Behind a robot's deck, the cover slopes down to the tail. An opening there gives access to a sealed hull underneath, so the lid you design keeps off rain and dirt but need not be watertight.

Measure from the opening's centre, in the slope. The opening is 430 mm across and 185 along the slope. Eight M4 nuts are pressed into the sheet, in two rows of four: rows 205 apart, nuts 150 apart. The flat face ends at ±249 across, 115 up the slope and 137 down. The lid lies on the outside of the sheet.

Expect a hand's 100 N in the middle, spray and sun. It comes off for service a few times a year. We make 40 robots a year.

With the sealing done below, this can be a plain plate without gasket or folds, laser cut from 2 mm 5052-H32. It measures 470 × 225 mm and laps the opening by 20 mm on every side. Its upper edge ends 2.5 mm short of the flat face's end, so it lies flat.

A hand's 100 N between rows 205 mm apart bends it with 5.1 N·m. Carried by a strip only 100 mm wide, that makes 77 MPa, which the alloy takes without a lasting dent.

The eight holes are 4.5 mm for M4, to allow for pressed nuts that sit slightly off. Corners of radius 10 keep it from catching hands and hoses.

The model, in OpenSCAD:

```openscad
// Tail hatch.

$fn = 96;

lid_t = 2;
deck_screw_edge = 10;
tail_opening = [430, 185];
clear_m4 = 4.5;
corner_r = 10;
eps = 0.1;

// Evenly spaced points round a rectangle.
function border(size, columns, rows, about = [0, 0]) = [
    for (i = [0 : columns - 1], j = [0 : rows - 1])
        if (i == 0 || i == columns - 1 || j == 0 || j == rows - 1)
            [about[0] + size[0] * (i / (columns - 1) - 0.5),
             about[1] + size[1] * (j / (rows - 1) - 0.5)]
];

// Round holes through the lid.
module holes(d, points) {
    for (p = points)
        translate([p[0], p[1], -eps])
            cylinder(d = d, h = lid_t + 2 * eps);
}

module rounded_rectangle(size, r) {
    offset(r = r)
        square([size[0] - 2 * r, size[1] - 2 * r], center = true);
}

tail_hatch_screws = border([for (s = tail_opening) s + 2 * deck_screw_edge], 4, 2);

difference() {
    linear_extrude(height = lid_t)
        rounded_rectangle([for (s = tail_opening) s + 4 * deck_screw_edge], corner_r);
    holes(clear_m4, tail_hatch_screws);
}
```
